On the back of a welded concrete hopper, a swinging pipe turns in an outlet housing, and this piece is the seat that holds the housing true. All diameters share the swing axis. The housing is 259.85 mm across and passes on through a 265 mm hole in the hopper's 50 mm back wall. Its 360 mm flange is held by six M16 bolts on a 310 mm circle, which screw into that wall. The seat must line up with a shaft bearing on the opposite wall, about 0.7 m away, although welding distorts the hopper. Concrete pressure pushes the housing sideways with up to 100 kN. We build 60 hoppers a year, each with one outlet.

Alignment decides this part. The hopper moves as it is welded, so a seat finished beforehand would end up out of line. A plain ring of S355 is laser-cut and welded to the back wall. Then its 260 mm bore is cut in line with the far bearing, and its face is ground square.

The finished bore leaves 0.15 mm of play round the housing. The finished ring is 19.5 mm thick, so 100 kN sideways presses on it with 100,000 / (260 × 19.5) = 20 MPa, which is low for this steel.

Six 17.5 mm holes on the 310 mm circle let the M16 bolts through to their threads in the wall. They leave 16 mm of metal toward the bore and 21 mm toward the rim. The outside diameter is 370 mm, so the flange rests fully on the ground face with 5 mm to spare all round.

The model, in build123d:

```python
"""Outlet pad. The outlet's seat: bored and faced on the welded hopper, in line with the shaft bearing on the opposite wall."""

from math import cos, radians, sin
from build123d import *

def polar(radius, angle, at=(0, 0)):
    return at[0] + radius * cos(radians(angle)), at[1] + radius * sin(radians(angle))


def circle_of(count, d, first=0):
    return [polar(d / 2, first + 360 * k / count) for k in range(count)]


def on_z(z, spots):
    return [(u, v, z) for u, v in spots]


UP = (0, 0, 1)
CUT = Mode.SUBTRACT
CLEAR = {3: 3.4, 4: 4.5, 5: 5.5, 6: 6.6, 8: 9, 10: 11, 12: 13.5, 16: 17.5, 20: 22, 24: 26}
OUTLET_BOLTS = circle_of(6, 310)
HOUSING_D = 260
OUTLET_PAD_T = 19.5


def disc(d, at=(0, 0)):
    return Face(Wire(Edge.make_circle(d / 2, Plane(origin=at))))


def annulus(d, bore, at=(0, 0)):
    return Face(disc(d, at).outer_wire(), [disc(bore, at).outer_wire()])


def along_z(face, start, end, mode=Mode.ADD):
    """Extrudes a sketch in (x, y)."""
    extrude(Plane.XY.offset(start) * face, end - start, dir=UP, mode=mode)


def drill(d, spots, way, depth, mode=CUT):
    """A hole from each spot."""
    add([Solid.make_cylinder(d / 2, depth, Plane(origin=spot, z_dir=way)) for spot in spots], mode=mode)


def cut_plate(shape, thickness, *holes):
    """A flat plate on z = 0; holes are windows, or (diameter, spots)."""
    with BuildPart() as plate:
        along_z(shape, 0, thickness)
        for hole in holes:
            if isinstance(hole, Face):
                along_z(hole, 0, thickness, CUT)
            else:
                drill(hole[0], on_z(0, hole[1]), UP, thickness)
    return plate.part


bore = HOUSING_D

result = cut_plate(annulus(370, bore), OUTLET_PAD_T, (CLEAR[16], OUTLET_BOLTS))
```
